This board is the floor of a chest of drawers and passes its weight to four feet. Datum: mid-width, front edge, underside; x right, y back, z up; mm.

- Outside 914 × 483. Each end meets an upright side at a corner showing no board edge, on four 6 × 25 dowels crossing the joint at z 14, y 60.5, 188.5, 316.5 and 444.5.
- Drawer front: clear above z 12 as far as y 40.
- Back panel: from y 465, lower edge at z 6.5. Five screws, 3 mm, run 17 past y 465 at z 12, x 0, ±180, ±360.
- Foot nuts at x ±407, y 50 and 433: barrel 12, flange 38 underneath, three 4 mm screws 14 deep on a 26 circle, one towards the back. Studs rise to z 23.
- Stiffening rail on top: four 6 × 25 dowels at x ±128, ±384, y 110.
- Up to 1,000 N per foot.
- Painted-furniture finish; 1,500 a year.

The corners must hide the board's edges, so both ends are mitred. I use 18 mm MDF, sawn with a tilted blade, routed and painted with the glue faces masked.

The mitre dowels sit at z 14, near the inner corner. Their 13 mm bores run down at 45° and stop about 2.7 mm short of the underside; from mid-thickness they would break out.

A front rebate leaves 12 mm of board as far as y 40. The rear rebate is 12 mm deep and leaves a 6 mm strip outside the back panel. Both run straight through, which suits the router.

Each foot gets a 12.5 mm through hole, because its stud can rise above the board. The nut's flange bears on about 1,000 mm² of the underside, so 1,000 N presses at only 1 MPa. Its screw pilots stop at 14.5 mm. The rail's dowel holes are 13 mm deep and leave 5 mm below them.

The model, in CadQuery:

```python
"""Bottom."""

import math

import cadquery as cq

WIDTH = 914
DEPTH = 483
RIM = 12
OUTER_R, EDGE_R = 1.5, 1  # eased edges: round the case, and round the drawers
SEAM = 0.6  # each half of the vee at a mitre
BOARD = 18
BACK_T = BOARD
BACK_REBATE = 12
BACK_Y = DEPTH - BACK_T
FRONT_RAIL_Y = 110  # rails under the top and on the bottom keep the gaps round the fronts open under load
RECESS = 20
SETBACK = 2  # from a shut front to the step in the case
BOX_Y = RECESS + BOARD
STEP_Y = BOX_Y + SETBACK
FOOT_IN = 50
NUT_T = 2
NUT_DRILL = 12.5
NUT_PCD = 26
DOWEL_D = 6
DOWEL_BORE = 13
MITRE_DOWEL_IN = 14  # from the outer face
PILOT = 2.8
NUT_SCREW_L = 16
BACK_SCREW_L = 35
BACK_PILOT = 2
BACK_SCREW_IN = BOARD - BACK_REBATE / 2  # from the outer face
TIP_ROOM = 0.5  # under a screw in a blind hole


def row(count, pitch, middle=0):
    return [middle + (k - (count - 1) / 2) * pitch for k in range(count)]


TOP_SCREWS = row(5, 180)
RAIL_DOWELS = row(4, 256)
FRONT_DOWELS = [(x, FRONT_RAIL_Y) for x in RAIL_DOWELS]
FEET = [(x, y) for x in row(2, WIDTH - 2 * FOOT_IN) for y in (FOOT_IN, DEPTH - FOOT_IN)]
NUT_SCREWS = [
    (x + NUT_PCD / 2 * math.cos(math.radians(a)), y + NUT_PCD / 2 * math.sin(math.radians(a)))
    for x, y in FEET
    for a in (90, 210, 330)
]
NUT_PILOT_DEPTH = NUT_SCREW_L - NUT_T + TIP_ROOM
BACK_PILOT_DEPTH = BACK_SCREW_L - BACK_T + TIP_ROOM
FROM_FRONT = (True, False, False)


def mitre_cut(length, s):
    """The waste beyond the mitre at one end, with its half of the vee at the front."""
    across = cq.Plane(origin=(s * length / 2, 0, 0), xDir=(s, 0, 1), normal=(-1, 0, s))
    return (
        cq.Workplane(across)
        .polyline([(-SEAM - 1, -1), (0, SEAM), (0, DEPTH + 1), (2 * BOARD, DEPTH + 1), (2 * BOARD, -1)])
        .close()
        .extrude(3 * BOARD, both=True)
    )


def mitre_bores(length, s):
    face = cq.Plane(
        origin=(s * (length / 2 - MITRE_DOWEL_IN), 0, MITRE_DOWEL_IN), xDir=(0, 1, 0), normal=(s, 0, 1)
    )
    return (
        cq.Workplane(face)
        .pushPoints([(y, 0) for y in row(4, 128, (STEP_Y + BACK_Y) / 2)])
        .circle(DOWEL_D / 2)
        .extrude(-DOWEL_BORE)
    )


def back_pilots(screws):
    return (
        cq.Workplane("ZX", origin=(0, BACK_Y, 0))
        .pushPoints([(BACK_SCREW_IN, x) for x in screws])
        .circle(BACK_PILOT / 2)
        .extrude(-BACK_PILOT_DEPTH)
    )


def case_panel(length, screws):
    """A mitred board, its outer face on z = 0 and its front edge on y = 0."""
    # the front rebate leaves the thin rim
    front_rebate = cq.Workplane("XY", origin=(0, 0, RIM)).box(length, STEP_Y, BOARD, centered=FROM_FRONT)
    # rebate for the back
    back_rebate = cq.Workplane("XY", origin=(0, BACK_Y, BOARD - BACK_REBATE)).box(
        length, BACK_T, BOARD, centered=FROM_FRONT
    )
    panel = (
        cq.Workplane("XY")
        .box(length, DEPTH, BOARD, centered=FROM_FRONT)
        .faces("<Z")
        .edges()
        .fillet(OUTER_R)
        .cut(front_rebate)
        .edges(cq.selectors.NearestToPointSelector((0, 0, RIM)))
        .fillet(EDGE_R)
        .cut(back_rebate)
    )
    for s in (-1, 1):
        panel = panel.cut(mitre_cut(length, s)).cut(mitre_bores(length, s))
    return panel.cut(back_pilots(screws))


foot_holes = cq.Workplane("XY", origin=(0, 0, -1)).pushPoints(FEET).circle(NUT_DRILL / 2).extrude(BOARD + 2)
nut_pilots = cq.Workplane("XY").pushPoints(NUT_SCREWS).circle(PILOT / 2).extrude(NUT_PILOT_DEPTH)
front_bores = (
    cq.Workplane("XY", origin=(0, 0, BOARD)).pushPoints(FRONT_DOWELS).circle(DOWEL_D / 2).extrude(-DOWEL_BORE)
)

bottom = case_panel(WIDTH, TOP_SCREWS).cut(foot_holes).cut(nut_pilots).cut(front_bores)

result = bottom
```
